The robot's chest needs a front cover, 100 a year, with a person's build. It hides the frame, and a trim panel will be bonded on it.

Datum: the body's axis and the floor; −y is forward.
- Rear shell: meets it on the plane y 0. Its screw seats, for 2.9 mm screws from behind, end at (±79, −28, 978), (±120, −34, 1110) and (±62, −26, 1280).
- Shoulders: balls of 49 mm radius at (±174, 0, 1222), turning.
- Neck collar: 76.6 mm across on the axis, up to 1311.
- Waist: a ball of 107 mm radius at height 850, over which the shell tilts and turns about the ball's centre.
- Frame inside: x ±91, y ±48, from 1012 to 1262.
- Camera: a board 25 × 25, with a 12 mm lens 9 long, at (0, −103, 1076), facing forward.

No screws may show from the front.

A large, visible half shell is worth a mould even at 100 a year, if the mould is simple. So it is PC-ABS in an aluminium tool, pulled straight forward, 2.5 mm thick. Its faces lean in from the seam by at least 0.014, or 0.8 degrees, to release.

It is about 280 mm wide just below the shoulder openings and 117 deep in front of the axis. It narrows to 152 at the hem, at 933.5, where the inside passes the waist ball by about 3 mm in front and 4 mm at the sides. The shoulder openings have 51 mm radius, 2 mm clear. The neck opening is 77.5 across and leaves under half a millimetre round the collar.

Six tapered posts run back from the skin to the rear shell's seats. Their pilot holes take the screws from behind, so the front stays plain. The posts, and a round seat for the camera, lie along the pull and need no slides. The camera looks through a small shaped window in the skin.

The model, in CadQuery:

```python
"""Front torso shell."""

from math import asin, atan2, cos, hypot, pi, radians, sin
import cadquery as cq

X, Y, Z = cq.Vector(1, 0, 0), cq.Vector(0, 1, 0), cq.Vector(0, 0, 1)
TAPPING = {2.2: (4.2, 1.8, 1.7), 2.9: (5.5, 2.4, 2.3)}  # head, head height, pilot hole
FAR = 900  # a cut that runs out of the piece
WALL = 2.5  # covers
DRAFT = 0.014
TORSO_ROWS = [(933, -76, 76, -73, 77), (961, -88, 88, -81, 85), (995, -102, 102, -91, 94), (1062, -125, 125, -111, 105), (1110, -136, 136, -117, 109), (1150, -140, 140, -117, 110),
              (1200, -141, 141, -107, 105), (1245, -143, 143, -86, 91), (1272, -133, 133, -64, 73), (1291, -102, 102, -43, 56), (1301, -58, 58, -26, 38), (1304, -30, 30, -14, 20)]
SHOULDER_X = 174
SHOULDER_Z = 1222
SHOULDER_R = 49
TORSO_FULL = 2.3
TORSO_TIES = [(x * k, y, z) for x, y, z in ((79, -28, 978), (120, -34, 1110), (62, -26, 1280)) for k in (-1, 1)]
CHEST_CAMERA = (-103, 1076)


def belt(wheels, plane="XY"):
    """The outline of a belt laid anticlockwise round (x, y, radius)."""
    runs = []
    for (x0, y0, r0), (x1, y1, r1) in zip(wheels, [*wheels[1:], wheels[0]]):
        out = atan2(y1 - y0, x1 - x0) - pi / 2 + asin((r0 - r1) / hypot(x1 - x0, y1 - y0))
        runs.append([(x + r * cos(out), y + r * sin(out)) for x, y, r in ((x0, y0, r0), (x1, y1, r1))])
    profile = cq.Workplane(plane).moveTo(*runs[0][0])
    for (_, b), (c, _) in zip(runs, [*runs[1:], runs[0]]):
        profile = profile.lineTo(*b).tangentArcPoint(c, relative=False)
    return profile.close()


def peg(at, way, d, length, start=0.0, draft=0.0):
    base, r, long = cq.Vector(at) + way.normalized() * start, d / 2, length - start
    return cq.Solid.makeCone(r, r + draft * long, long, base, way) if draft else cq.Solid.makeCylinder(r, long, base, way)


def ball(r, at, seam):
    return cq.Workplane(cq.Plane(at, seam, Z)).sphere(r, combine=False).val()


def half_oval(z, reach, full):
    """The section of a half shell that is pulled forward along y. It leans in from its seam at y = 0, and runs on past it."""
    a, b, past = reach[1], reach[2], 8
    points = []
    angles = (-past, 0, *range(10, 171, 16), 180, 180 + past)
    for t in angles:
        u, v = cos(radians(t)), sin(radians(t))
        r = (abs(u) ** full + max(v, 0) ** full) ** (1 / full)
        u, v = u / r, v / r
        points.append(cq.Vector(-(a - 1.5 * DRAFT * b * v) * u, -b * v, z))
    return angles, points


def outline(angles, points):
    """A half of a closed curve through the points, with a square tail."""
    tail = Y * 150
    corners = [points[-1], points[-1] + tail, points[0] + tail, points[0]]
    return cq.Wire.assembleEdges([
        cq.Edge.makeSpline(points, parameters=list(angles)),
        *(cq.Edge.makeLine(p, q) for p, q in zip(corners, corners[1:])),
    ])


def faired(rows, count):
    """Rows at even steps along the surface, on curves through the given ones that never overshoot them."""
    steps = [hypot(b[0] - a[0], max(abs(v - u) for u, v in zip(a[1:], b[1:]))) for a, b in zip(rows, rows[1:])]
    rates = [[(v - u) / h for u, v in zip(a, b)] for a, b, h in zip(rows, rows[1:], steps)]
    slopes = [rates[0], *([2 * p * q / (p + q) if p * q > 0 else 0 for p, q in zip(a, b)] for a, b in zip(rates, rates[1:])), rates[-1]]
    out = []
    for i in range(count):
        s, k = i * sum(steps) / (count - 1), 0
        while k < len(steps) - 1 and s > steps[k]:
            s, k = s - steps[k], k + 1
        t, h = s / steps[k], steps[k]
        out.append([(1 + 2 * t) * (1 - t) ** 2 * a + t * (1 - t) ** 2 * h * p + t * t * (3 - 2 * t) * b + t * t * (t - 1) * h * q for a, b, p, q in zip(rows[k], rows[k + 1], slopes[k], slopes[k + 1])])
    return out


def skin(rows, inset=0.0, low=0.0, high=0.0, full=2.0, count=14):
    """A smooth solid through rows, its surface moved in by inset, and its two ends moved in by low and high."""
    fine = faired([(r[0], -r[1], r[2], -r[3], r[4]) for r in rows], 240)
    columns = []
    for c in range(1, len(fine[0])):
        moved = []
        for a, r, b in zip([fine[0], *fine], fine, [*fine[1:], fine[-1]]):
            run = hypot(b[0] - a[0], b[c] - a[c])
            moved.append((r[0] + inset * (b[c] - a[c]) / run, r[c] - inset * (b[0] - a[0]) / run))
        columns.append(moved)

    def reach(column, z):
        below = sum(level < z for level, _ in column)
        k = min(max(below, 1), len(column) - 1)
        (z0, r0), (z1, r1) = column[k - 1], column[k]
        return r0 + (r1 - r0) * (z - z0) / (z1 - z0)

    first, last = rows[0][0], rows[-1][0]
    levels = [first + low + (r[0] - first) * (last - high - first - low) / (last - first) for r in faired(fine, count)]
    sections = [outline(*half_oval(z, [reach(c, z) for c in columns], full)) for z in levels]
    return cq.Workplane(obj=cq.Solid.makeLoft(sections))


def beyond(at, way):
    """All that lies on one side of a plane."""
    return peg(at, way, 6 * FAR, 2 * FAR)


def torso_skin(inset=0.0):
    return skin(TORSO_ROWS, inset, low=-1 if inset > 0 else 0, high=inset, full=TORSO_FULL, count=26)


def torso_openings():
    return [peg((0, 0, 1250), Z, 77.5, FAR)] + [ball(SHOULDER_R + 2, (k * SHOULDER_X, 0, SHOULDER_Z), X * k) for k in (-1, 1)]


def camera_window():
    z = CHEST_CAMERA[1]
    return belt([(0, z - 3, 8), (8, z + 6, 1.5), (-8, z + 6, 1.5)], "XZ").extrude(FAR)


def group(solids):
    return cq.Workplane().newObject(solids)


# bosses from the skin, with pilot holes for screws for plastics
screw = 2.9
posts = group([peg(at, -Y, 2.1 * screw, FAR, 0, DRAFT) for at in TORSO_TIES])
pilots = group([peg(at, -Y, TAPPING[screw][2], 6.2 * screw, -1) for at in TORSO_TIES])

seat_at = (0, *CHEST_CAMERA)
camera_seat = cq.Workplane(obj=peg(seat_at, -Y, 25, 30, 0, DRAFT)).cut(peg(seat_at, -Y, 22, 31, -1, -DRAFT))

hem = beyond((0, 0, TORSO_ROWS[0][0] + 0.5), cq.Vector(0, -DRAFT, -1))
outside = torso_skin().cut(hem).cut(camera_window())

inside = (
    torso_skin(WALL)
    .union(group([beyond((0, 0, 0), Y), *torso_openings()]))
    .cut(camera_seat)
    .cut(posts)
    .union(pilots)
)

result = outside.cut(inside)
```
